Between a welding robot's lower arm and forearm, this housing holds the drives of elbow and roll. Take the elbow axis as y, x forward and z up, with y = 0 in the robot's middle plane. The elbow's motor mount has a spigot 112 mm across and a flange 136 mm across, which seats at y = −102 with twelve M5 on a 124 mm circle, and its 80 mm square motor reaches y = 47. The roll reducer lies along x at z = 200: its 115 mm body enters from a face at x = 100 with eight M5 on 136 mm, and needs grease in and out at x = 88. Its belt runs at x = 30 to a motor pulley at y = 81, z = 142; the motor hangs on a rear cover that seats at x = 16. A connector block, 24 x 102 mm, mounts on the side at y = −149, centred at x = 66, z = 151. A side cover goes over it, on the same face, with four M4. The faces for elbow and roll each need a notch 4 mm wide at the rim, for the gauge that sets the axis to zero. Elbow torque peaks at 600 N m. We build 1,000 a year, for dusty cells.

Two drives at right angles, a belt room and a cable room call for one hollow body. I choose a cored sand casting in A356, since the elbow is carried by the shoulder and should be light.

The mould parts near the rear face. The belt room opens backward there, so the core has a wide way out and the belt can be reached later. A barrel of radius 72 mm surrounds the elbow motor's bay of radius 60 mm, which leaves a 12 mm wall. The wall round the roll belt's large pulley is about as thick.

Milling from three sides gives the seats: 112 mm for the elbow drive, 115 mm for the roll reducer, and flat faces for the rear and side covers. Threads are cut straight into the casting. A window of 51 x 104 mm in the side lets the connector block and its leads through. Two drilled ports at x = 88 reach the roll reducer, one for grease to enter and one for it to leave.

CAD program (CadQuery, mm):

```python
"""Elbow housing."""

from math import acos, atan2, cos, hypot, radians, sin, tan
import cadquery as cq

R_RISE = 200
DRAFT = 1.5
STOCK = 3
LEAD_IN = 0.5
PITCH = {3: 0.5, 4: 0.7, 5: 0.8, 6: 1, 8: 1.25, 10: 1.5, 12: 1.75}
MARK_W = 4
SMALL_CIRCLE, SMALL_SCREW, SMALL_PLATE, SMALL_CUP, SMALL_MOTOR_Z = 124, 5, 8, 112, -25
CASE_SCREWS = 12
U_SEAT, BARREL_R, BARREL_END, BAY_R = -110, 72, -24, 60
ELBOW_BACK = 16
ELBOW_FRONT = 98
R_SEAT = 100
SIDE_Y = -149
ROLL_MOTOR_AT = (81, 142)
ELBOW_RIM = [(-146, 83, 8), (-84, 63, -12), (-62, -30, 10), (20, -30, 10), (90, 83, -10), (*ROLL_MOTOR_AT, 48), (0, R_RISE, 82), (-85, 262, -20), (-146, 219, 8)]
ELBOW_ROOM = [(-123, 99, 12), (48, 99, 12), (*ROLL_MOTOR_AT, 37), (0, R_RISE, 70), (-85, 262, -32), (-123, 205, 12)]
REAR_SCREWS = ((-141, 140), (-141, 210), (-128, 82), (45, 82), (121, 134), (53, 252), (-28, 269))
BLOCK_AT = (66, 151)
BLOCK_SCREWS = ((0, -58), (0, 58))
BELT_CASE, ROLL_PORT_X, ROLL_PORT_R = [(20, 130, 4), (116, 141, 4), (108, 163, 6), (54, 243, 4)], 88, 80.2
ROLL_PORT_ANGLES = (122, 40)  # grease inlet and outlet
SIDE_SCREWS = ((27, 87), (84, 95), (87, 213), (27, 215))
SIDE_WINDOW = (54.5, BLOCK_AT[1], 51, 104, 7)
ROLL_FLANGE = 152
ROLL_BODY = 115
ROLL_CIRCLE = 136
NEAR = cq.Location((0, 0, 0), (1, 0, 0), 90)  # z toward -y
FAR = cq.Location((0, 0, 0), (1, 0, 0), -90)  # z toward +y
AHEAD = cq.Plane.named("YZ").location  # z toward +x
DOWN = cq.Location((0, 0, 0), (1, 0, 0), 180)  # z toward -z


def near(x, y, z):
    return cq.Location((x, y, z)) * NEAR


def far(x, y, z):
    return cq.Location((x, y, z)) * FAR


def ahead(x, y=0, z=0):
    return cq.Location((x, y, z)) * AHEAD


def on(face):
    return cq.Workplane(cq.Plane(face))


def put(face, body):
    return cq.Workplane(obj=body.val().moved(face))


def polar(r, angle):
    return r * cos(radians(angle)), r * sin(radians(angle))


def circle_of(d, count, start=0):
    return [polar(d / 2, start + 360 * k / count) for k in range(count)]


def oblong(u0, u1, v0, v1, r):
    return [(u0 + r, v0 + r, r), (u1 - r, v0 + r, r), (u1 - r, v1 - r, r), (u0 + r, v1 - r, r)]


def outline(circles):
    """A band laid anticlockwise round circles (u, v, r); a negative r is a hollow."""
    runs = []
    for (u, v, r), (p, q, s) in zip(circles, circles[1:] + circles[:1]):
        a = atan2(q - v, p - u) - acos((r - s) / hypot(p - u, q - v))
        runs.append(((u + r * cos(a), v + r * sin(a)), (p + s * cos(a), q + s * sin(a))))
    band = cq.Workplane("XY").moveTo(*runs[0][0])
    for (_, end), (after, _) in zip(runs, runs[1:] + runs[:1]):
        band = band.lineTo(*end).tangentArcPoint(after, relative=False)
    return band.close()


def pad(circles, height, edge=0):
    """An outline raised with draft (lowered, if the height is negative), its far edge rounded."""
    block = outline(circles).extrude(abs(height), taper=DRAFT)
    if edge:
        block = block.faces(">Z").edges().fillet(edge)
    return block if height > 0 else block.mirror("XY")


def double_pad(circles, below, above, edge=0):
    """A pad on each side of the parting."""
    return pad(circles, above, edge).union(pad(circles, -below, edge))


def turned(*profile):
    """The body that points (r, z) make round the z axis."""
    return cq.Workplane("XZ").polyline(profile).close().revolve(360, (0, 0, 0), (0, 1, 0))


def tapped(face, points, d, depth):
    """Blind threads; the core hole goes three pitches deeper and ends in the drill's point."""
    r, end = (d - PITCH[d]) / 2, -depth - 3 * PITCH[d]
    hole = turned((0, 0), (0, end - r * tan(radians(20))), (r, end), (r, -depth), (d / 2, -depth), (d / 2, 0)).val()
    return on(face).pushPoints(points).eachpoint(lambda spot: hole.moved(spot), True)


def notch(face, inner, outer, depth):
    return (
        on(face)
        .workplane(offset=1)
        .center((inner + outer) / 2, 0)
        .slot2D(outer - inner + MARK_W, MARK_W)
        .extrude(-depth - 1)
    )


def seat(face, d, depth):
    """A pilot bore or bearing seat with its lead-in."""
    return put(face, turned((0, 0), (0, -depth), (d / 2, -depth), (d / 2, -LEAD_IN), (d / 2 + LEAD_IN, 0)))


def face_off(face, width, height, above=3 * STOCK):
    """The stock on a face."""
    return on(face).box(width, height, above, centered=(True, True, False))


ROLL_PORTS = [
    cq.Location((0, 0, ROLL_PORT_X)) * cq.Location((0, 0, 0), (0, 0, 1), angle) * ahead(ROLL_PORT_R)
    for angle in ROLL_PORT_ANGLES
]


def elbow_skin():
    parting = ahead(ELBOW_BACK - STOCK)
    skin = put(parting, pad(ELBOW_RIM, ELBOW_FRONT - ELBOW_BACK + STOCK, 5))
    # bevel under the side box
    bevel = cq.Workplane("XZ", origin=(0, -72, 0)).polyline([(72, 70), (104, 70), (104, 102)]).close().extrude(100)
    # the front falls back toward the barrel
    front = (
        cq.Workplane("XZ", origin=(0, 200, 0))
        .polyline([(74, -50), (104, -50), (104, 135), (86, 0)])
        .close()
        .extrude(400)
        .edges(cq.selectors.NearestToPointSelector((86, 0, 0)))
        .fillet(400)
    )
    barrel = put(NEAR, outline([(0, 0, BARREL_R), (ELBOW_BACK - STOCK, 0, BARREL_R + 0.5)]).extrude(120)).intersect(
        put(parting, double_pad(oblong(U_SEAT + SMALL_PLATE - 5, BARREL_END + 6, -90, 90, 6), 95, 80))
    )
    flange = turned((0, 0), (ROLL_FLANGE / 2 + 1, 0), (ROLL_FLANGE / 2, 6 + STOCK), (0, 6 + STOCK))
    return (
        skin.cut(bevel)
        .cut(front)
        .union(barrel)
        .union(put(ahead(ELBOW_FRONT - 4, 0, R_RISE), flange))
        .union(put(ahead(ELBOW_FRONT - 1), pad(BELT_CASE, 2.8)))  # the front stands proud over the roll belt
    )


def elbow_room():
    """The roll belt's room and the bay of the elbow motor."""
    parting = ahead(ELBOW_BACK - STOCK)
    roll_bore = turned((0, 70), (ROLL_BODY / 2 - 2, 70), (ROLL_BODY / 2 - 4, 130), (0, 130))
    bay = turned((0, 0), (BAY_R, 0), (BAY_R, 70), (0, 70)).faces("<Z").edges("%CIRCLE").fillet(3)
    return (
        put(parting, double_pad(ELBOW_ROOM, 30, 68, 6))
        .union(put(ahead(0, 0, R_RISE), roll_bore))
        .union(put(far(0, U_SEAT - SMALL_MOTOR_Z + 1, 0), bay))
        .union(put(near(ELBOW_BACK - STOCK, -80, 0), turned((0, 0), (39, 0), (39, 52), (0, 55))))
        .union(put(parting, double_pad(oblong(BARREL_END, 100, -95, BAY_R + 6, 10), 100, 56, 6)))
    )


def block_points():
    return [(BLOCK_AT[0] + u, BLOCK_AT[1] + v) for u, v in BLOCK_SCREWS]


elbow, roll, side = near(0, U_SEAT + SMALL_PLATE, 0), ahead(R_SEAT, 0, R_RISE), near(0, SIDE_Y, 0)
window_u, window_v, window_w, window_h, window_r = SIDE_WINDOW
window = (
    cq.Workplane("XZ", origin=(window_u, SIDE_Y, window_v))
    .rect(window_w, window_h)
    .extrude(-18)
    .edges("|Y")
    .fillet(window_r)
)

housing = (
    elbow_skin()
    .cut(elbow_room())
    .cut(face_off(elbow * cq.Location((6, 0, 0)), 170, 2 * BARREL_R + 3))
    .cut(seat(elbow, SMALL_CUP, 20))
    .cut(tapped(elbow, circle_of(SMALL_CIRCLE, CASE_SCREWS, 15), SMALL_SCREW, 12))
    .cut(face_off(roll, 170, 170))
    .cut(seat(roll, ROLL_BODY, 24))
    .cut(tapped(roll, circle_of(ROLL_CIRCLE, 8, 22.5), 5, 13))
    .cut(face_off(ahead(ELBOW_BACK, 0, 194) * DOWN, 400, 240))
    .cut(tapped(ahead(ELBOW_BACK) * DOWN, [(y, -z) for y, z in REAR_SCREWS], 5, 12))
    .cut(face_off(side * cq.Location((50, 150, 0)), 130, 200))
    .cut(window)
    .cut(tapped(side, [*SIDE_SCREWS, *block_points()], 4, 9))
)
for port in ROLL_PORTS:
    for d, depth in ((6, 8), (5, ROLL_PORT_R - ROLL_BODY / 2 + 1)):
        housing = housing.cut(on(ahead(0, 0, R_RISE) * port).circle(d / 2).extrude(-depth))
housing = housing.cut(notch(elbow * cq.Location((0, 0, 0), (0, 0, 1), 180), 69, BARREL_R + 3, 3))
housing = housing.cut(notch(roll, 78, 86, 2.5))

result = housing
```
